An installer lays eight wires in this loose cap, trims them, and two jaws press it onto the blades of a network jack. Datum: middle of the jack's face, y rearward, z up; mm.

1. Blades stand out from a deck at y 19.5 to y 22.65, 0.4 thick and 2.0 wide, at |x| 3.7, z 2.4, -0.1, -2.6 and -5.1. Wires cross them along x; each needs 40 N and must end ahead of y 21.95.
2. The socket is 10.3 x 15.1, with a key 1.2 wide and 0.8 high in the middle of its top wall.
3. The jaws' shoulders bear at |x| 3.95 to 5.15, near z ±5.8, and finish at y 25.4, with 160 N from each jaw. Between them there is free room to y 27.
4. Four twisted pairs, 2.7 across, arrive from behind in the middle. Single wires are up to 1.35 over the insulation.
5. Insulating, V-0. Yearly need: 500,000.

Stiffness decides the shape. The jaws push at z ±5.8 while the wires push back between, which bends each side with about 260 N·mm. Over a wire channel the plain cap is only 2.4 mm deep and 2.7 mm wide: 260 / 2.6 = 100 MPa, and polycarbonate yields near 60. A rib 2.4 mm high on each side, inside the shoulders, doubles the depth and brings it to about 45 MPa. So it can be a moulding in polycarbonate V0.

Four round crowns of 1.5 mm radius meet the shoulders. The pairs enter through two windows of 4.5 x 4.75 mm, two pairs to each, parted by a 1.1 mm bar.

From there the wires turn outward into channels 2.2 mm deep, 1.4 mm wide at first and 1.0 mm beyond the blades, where they nip the insulation. A flared pocket finds each blade. A groove for the key stops the cap from going in upside down.

The part in FreeCAD (millimetres):

```python
"""Wire cap."""

import math

import FreeCAD as App
import Part
from FreeCAD import Vector

DRAFT = 0.5
PLAY, GAP = 0.1, 0.15  # a side, between pieces that nest and pieces that pass
EDGE_R, BREAK_R = 0.4, 0.2
WALL = 1.1  # of the mouldings
IDC_T, IDC_W, IDC_L, IDC_X, IDC_Y, IDC_TOP, IDC_PITCH = 0.4, 2, 5.45, 3.7, 17.2, 2.4, 2.5
IDC_ROWS = [IDC_TOP - row * IDC_PITCH for row in range(4)]
BLOCK_IN = 5.15
DECK_BACK = 19.5
GUIDE_Z = 7.55
GUIDE_KEY_W = 1.2
GUIDE_KEY_H = 0.8
LEAD_IN = 0.3
CAP_X, CAP_Z, CAP_BACK = BLOCK_IN - GAP, GUIDE_Z - GAP, 24.1
WIRE_W, WIRE_DEPTH, NIP_W = 1.4, 2.2, 1
PAIRS_W, PAIRS_H, PAIRS_R = 4.6, 10.6, 1.2  # two twisted pairs of 2.7 pass on each side of the bar
CROWN_Y, CROWN_Z, CROWN_R, CROWN_IN = CAP_BACK - BREAK_R, 5.8, 1.5, 3.6  # the jaws bear on four crowns
CAP_RIB_H = 2.4
WIRE_FLOOR = DECK_BACK + WIRE_DEPTH
SIDES = (-1, 1)


def slope(degrees):
    return math.tan(math.radians(degrees))


def rounded(y, half_x, half_z, radius):
    """A rectangular wire with round corners, across the y axis."""
    arcs = []
    for quarter, (sx, sz) in enumerate([(1, 1), (-1, 1), (-1, -1), (1, -1)]):
        points = []
        for degrees in (0, 45, 90):
            angle = math.radians(90 * quarter + degrees)
            points.append(
                Vector(
                    sx * (half_x - radius) + radius * math.cos(angle),
                    y,
                    sz * (half_z - radius) + radius * math.sin(angle),
                )
            )
        arcs.append(Part.Arc(*points))
    edges = []
    for i, arc in enumerate(arcs):
        edges.append(Part.LineSegment(arcs[i - 1].EndPoint, arc.StartPoint).toShape())
        edges.append(arc.toShape())
    return Part.Wire(edges)


def drafted(x, y, z, size_x, size_z, length):
    """A block centred on x and z that narrows from y towards +y."""
    inset = length * slope(DRAFT)
    dx, dz = size_x / 2, size_z / 2
    return Part.makeWedge(
        x - dx, y, z - dz, z - dz + inset, x - dx + inset,
        x + dx, y + length, z + dz, z + dz - inset, x + dx - inset,
    )


def prism(points, direction):
    return Part.Face(Part.makePolygon(points + points[:1])).extrude(direction)


def flared(width, end):
    """The section of a slot in the cap's front."""
    half = [
        ((width + WIRE_W - NIP_W) / 2, DECK_BACK),
        (width / 2, DECK_BACK + 2 * LEAD_IN),
        (width / 2 - (end - DECK_BACK) * slope(DRAFT), end),
    ]
    return half + [(-u, y) for u, y in reversed(half)]


# Presses the eight wires into the IDCs
inset = (CAP_BACK - DECK_BACK) * slope(DRAFT)
cap = Part.makeLoft(
    [
        rounded(DECK_BACK, CAP_X, CAP_Z, EDGE_R),
        rounded(CAP_BACK, CAP_X - inset, CAP_Z - inset, EDGE_R - inset),
    ],
    True,
    True,
)
front = min(cap.Faces, key=lambda face: face.CenterOfMass.y)
cap = cap.makeChamfer(LEAD_IN, front.Edges)

key_h = GUIDE_KEY_H + 2 * GAP
key = drafted(0, -CAP_BACK, GUIDE_Z - key_h / 2, GUIDE_KEY_W + 4 * GAP, key_h, CAP_BACK - DECK_BACK)
cap = cap.cut(key.mirror(Vector(0, 0, 0), Vector(0, 1, 0)))

crown_base = CAP_BACK - PLAY
crown_half = math.sqrt(CROWN_R**2 - (crown_base - CROWN_Y) ** 2)
rib_in, rib_out = PAIRS_W / 2, CROWN_IN + PLAY / 2
for side in SIDES:
    for up in SIDES:
        x, z = side * CROWN_IN, up * CROWN_Z
        start = Vector(x, crown_base, z - crown_half)
        end = Vector(x, crown_base, z + crown_half)
        arc = Part.Arc(start, Vector(x, CROWN_Y + CROWN_R, z), end)
        crown = Part.Wire([arc.toShape(), Part.LineSegment(end, start).toShape()])
        cap = cap.fuse(Part.Face(crown).extrude(Vector(side * (CAP_X - PLAY - CROWN_IN), 0, 0)))
    # A rib from crown to crown keeps the cap from bowing under the wires; it stands between the jaws' shoulders
    cap = cap.fuse(
        drafted(side * (rib_in + rib_out) / 2, CAP_BACK, 0, rib_out - rib_in, 2 * CROWN_Z, CAP_RIB_H)
    )
cap = cap.removeSplitter()

# A hole whose bar parts the pairs, and the room in which they fan out
bar = Part.makeBox(PAIRS_W, CAP_BACK - WIRE_FLOOR, WALL, Vector(-PAIRS_W / 2, WIRE_FLOOR, -WALL / 2))
hole = (
    Part.Face(rounded(WIRE_FLOOR, (PAIRS_W - PLAY) / 2, PAIRS_H / 2, PAIRS_R))
    .extrude(Vector(0, CAP_BACK - WIRE_FLOOR, 0))
    .cut(bar)
)
room_bottom, room_top = IDC_ROWS[-1] - WIRE_W / 2, PAIRS_H / 2 + PLAY
room = Part.makeBox(
    PAIRS_W, WIRE_DEPTH, room_top - room_bottom, Vector(-PAIRS_W / 2, DECK_BACK, room_bottom)
)
cap = cap.cut(hole).cut(room)

# Wire channels that nip the insulation beyond the blades, crossed by a pocket for each blade; all have flared mouths
for z in IDC_ROWS:
    cap = cap.cut(
        Part.makeBox(2 * IDC_X, WIRE_DEPTH, WIRE_W, Vector(-IDC_X, DECK_BACK, z - WIRE_W / 2))
    )
    cap = cap.cut(
        prism(
            [Vector(-CAP_X, y, z + u) for u, y in flared(NIP_W, WIRE_FLOOR)],
            Vector(2 * CAP_X, 0, 0),
        )
    )

pocket_x, pocket_z = IDC_T + 2 * PLAY, IDC_W + 2 * PLAY
mouth_h = IDC_PITCH + PLAY
for x in (-IDC_X, IDC_X):
    for z in IDC_ROWS:
        cap = cap.cut(
            drafted(x, DECK_BACK, z, pocket_x, pocket_z, IDC_Y + IDC_L + 2 * GAP - DECK_BACK)
        )
    mouth_bottom = IDC_ROWS[-1] - mouth_h / 2
    cap = cap.cut(
        prism(
            [Vector(x + u, y, mouth_bottom) for u, y in flared(pocket_x, DECK_BACK + 3 * LEAD_IN)],
            Vector(0, 0, IDC_ROWS[0] - IDC_ROWS[-1] + mouth_h),
        )
    )

result = cap.removeSplitter()
Part.show(result)
```
